This body holds a saw spindle's two sealed 6206-2RS bearings (30 × 62 × 16 mm) and bolts to a flat frame with four M10 bolts, 85 mm apart along the shaft and 95 mm across; measured from the middle of that pattern, the bearings fill 46 to 62 mm on each side, and they enter from the pulley end already pressed on the shaft. Thrust toward the blade must stop at the blade-side outer ring, and thrust toward the pulley at a 1 to 2 mm shim, nominally 1.2 mm, and a DIN 472 ring 62 × 2, with 0.1 mm of end play, while a 29.95 mm shaft leaves through the blade end and sawdust must stay out. The bearings carry 1,010 N (pulley side) and 710 N, a 78 mm flange at +88 mm must clear the frame by 2 mm, the pulley starts at −91 mm, and 3,000 are needed a year on little tooling money.

Two seats that must line up, and feet that must stay flat, call for one stiff body. Cast iron in sand needs only a pattern and one core, which suits the tooling money. The mould parts upright through the axis, and the feet have 1.2° of draft.

Both seats are one 62 mm bore, cut from the pulley end in one pass and eased to 62.4 mm between them so that the first bearing passes freely. The bore stops at a shoulder at +62 mm, open to 54 mm so that it touches the outer ring only. At the other end a 65 mm groove takes the retaining ring.

Beyond the shoulder a 5 mm wall closes to 31 mm, about 0.5 mm clear of the shaft, against sawdust; the bearings' own seals stop the fine dust that gets through. Walls are 7.5 mm at the seats and 4.3 mm at the waist. The axis is 42 mm above the soles, which leaves 3 mm under the flange.

The part in build123d (millimetres):

```python
"""Housing. The origin is on the shaft's axis, 42 mm above the soles, midway between the bolts; the blade end is toward +X."""

from math import radians, tan
from build123d import *

BEARING_D = 62
BEARING_W = 16
SHIM_T = 1.2
CLIP_T, CLIP_GROOVE_D, CLIP_GROOVE_W = 2, 65, 2.15  # DIN 472 for a 62 bore
HOUSING_L, BOSS_D, BOSS_L, WAIST_D, STEP_L = 140, 77, 26, 71, 3
BOLT_ALONG, BOLT_ACROSS, BOLT_HOLE_D = 85, 95, 11  # ISO 273 clearance for M10
FOOT_W, FOOT_SPAN, FOOT_CORNER_R, FOOT_EDGE_R = 26, 120, 2.5, 1
AXIS_H, FOOT_T, SADDLE_W = 42, 8, 54
CORE_D = 54  # the shoulder touches the outer ring only
PASSAGE_D, RAMP_L = 62.4, 2  # the bore is eased between its seats, to let the blade's bearing through
END_WALL_T, THROAT_D = 5, 31  # the blade end closes round the shaft against sawdust
DRAFT, CAST_R, SADDLE_R = 1.2, 3, 2
SEAM_W, SEAM_H = 1.2, 0.3  # left by the mould's parting
SHOULDER_X = 46  # each bearing's inner face, from the middle
END_PLAY = 0.1  # the bearings are set against each other, between the housing's shoulder and the circlip
UNDERCUT_DEPTH = 0.3
CHAMFER = 0.5
EDGE_BREAK = 0.3
BEARING_X = SHOULDER_X + BEARING_W
CLIP_X = -BEARING_X - SHIM_T
CLIP_GROOVE_X = CLIP_X - CLIP_T - END_PLAY
SLOPE = tan(radians(DRAFT))


def rod(d, x0, x1):
    """A cylinder on the axis between two places."""
    return Solid.make_cylinder(d / 2, abs(x1 - x0), Plane.YZ.offset(min(x0, x1)))


def rims(part, *places):
    """The round edges at each (diameter, x)."""
    return [edge for edge in part.edges().filter_by(GeomType.CIRCLE) for d, x in places
            if abs(2 * edge.radius - d) < 1e-3 and abs(edge.arc_center.X - x) < 1e-3]


def foot_outline():
    """A pair of feet from above, drafted both ways from the parting."""
    with BuildSketch() as outline:
        Polygon((0, 0), (FOOT_W / 2 + SLOPE * FOOT_SPAN / 2, 0), (FOOT_W / 2, FOOT_SPAN / 2), (0, FOOT_SPAN / 2), align=None)
        mirror(about=Plane.YZ)
        mirror(about=Plane.XZ)
        fillet([v for v in outline.vertices() if abs(v.Y) > 1 and abs(v.X) > 1], FOOT_CORNER_R)
    return outline.sketch


def foot_pair():
    """Two feet and the saddle that joins them to the tube; the soles lie on z = 0."""
    outline = foot_outline()
    root_t = FOOT_T + SLOPE * (FOOT_SPAN - SADDLE_W) / 2
    with BuildPart() as feet:
        with BuildSketch(Plane.YZ) as section:
            Polygon((0, 0), (FOOT_SPAN / 2, 0), (FOOT_SPAN / 2, FOOT_T), (SADDLE_W / 2, root_t),
                    (SADDLE_W / 2, AXIS_H), (0, AXIS_H), align=None)
            fillet(section.vertices().sort_by_distance((SADDLE_W / 2, root_t))[0], CAST_R)
            mirror(about=Plane.YZ)
        extrude(amount=FOOT_W, both=True)
        extrude(outline, AXIS_H, dir=(0, 0, 1), mode=Mode.INTERSECT)
        fillet([e for e in feet.edges() if FOOT_T - 0.01 < e.center().Z < AXIS_H - 0.01 and abs(e.center().Y) > 1], FOOT_EDGE_R)
    return feet.part


def housing_body():
    """The outside of the casting."""
    feet = foot_pair()
    end, step = HOUSING_L / 2, HOUSING_L / 2 - BOSS_L
    half = [(step - STEP_L, WAIST_D / 2), (step, BOSS_D / 2), (end, BOSS_D / 2)]
    crest = [(-x, r) for x, r in reversed(half)] + half
    with BuildPart() as body:
        with BuildSketch() as section:
            Polygon((-end, 0), (end, 0), *reversed(crest), align=None)
            fillet(section.vertices().filter_by_position(Axis.X, -step, step), CAST_R)
        revolve(axis=Axis.X)
        with Locations((-BOLT_ALONG / 2, 0, -AXIS_H), (BOLT_ALONG / 2, 0, -AXIS_H)):
            add(feet)
        fillet(body.edges(Select.NEW), SADDLE_R)
        for x, r in crest:  # the seam
            with BuildSketch(Plane.YZ.offset(x)):
                Polygon((-2 * SEAM_W, r - 3 * SEAM_H), (2 * SEAM_W, r - 3 * SEAM_H), (0, r + SEAM_H), align=None)
        loft(ruled=True)
    return body.part


body = housing_body()
end, seat = HOUSING_L / 2, SHOULDER_X - RAMP_L
with BuildPart() as housing:
    add(body)
    add(rod(CORE_D, -end, end - END_WALL_T), mode=Mode.SUBTRACT)
    fillet(rims(housing, (CORE_D, end - END_WALL_T)), CAST_R)
    add(rod(THROAT_D, 0, end), mode=Mode.SUBTRACT)
    add(rod(BEARING_D, -end, BEARING_X), mode=Mode.SUBTRACT)  # one bore for both seats, 62 H7
    for d, x in ((BEARING_D + 2 * UNDERCUT_DEPTH, BEARING_X - CLIP_GROOVE_W), (CLIP_GROOVE_D, CLIP_GROOVE_X)):
        add(rod(d, x, x + CLIP_GROOVE_W), mode=Mode.SUBTRACT)  # undercut and circlip groove
    chamfer(rims(housing, (BEARING_D, -end)), CHAMFER)
    chamfer(rims(housing, (THROAT_D, end)), EDGE_BREAK)
    with BuildSketch():  # the passage, and the broken edges of the ends
        Polygon((0, 0), (seat, 0), (seat, BEARING_D / 2), (seat - RAMP_L, PASSAGE_D / 2), (0, PASSAGE_D / 2), align=None)
        Polygon((end, BOSS_D / 2 - CHAMFER), (end, BOSS_D / 2 + CHAMFER), (end - 2 * CHAMFER, BOSS_D / 2 + CHAMFER), align=None)
        mirror(about=Plane.YZ)
    revolve(axis=Axis.X, mode=Mode.SUBTRACT)
    with Locations((0, 0, -AXIS_H)), GridLocations(BOLT_ALONG, BOLT_ACROSS, 2, 2):
        Hole(BOLT_HOLE_D / 2)

result = housing.part
```
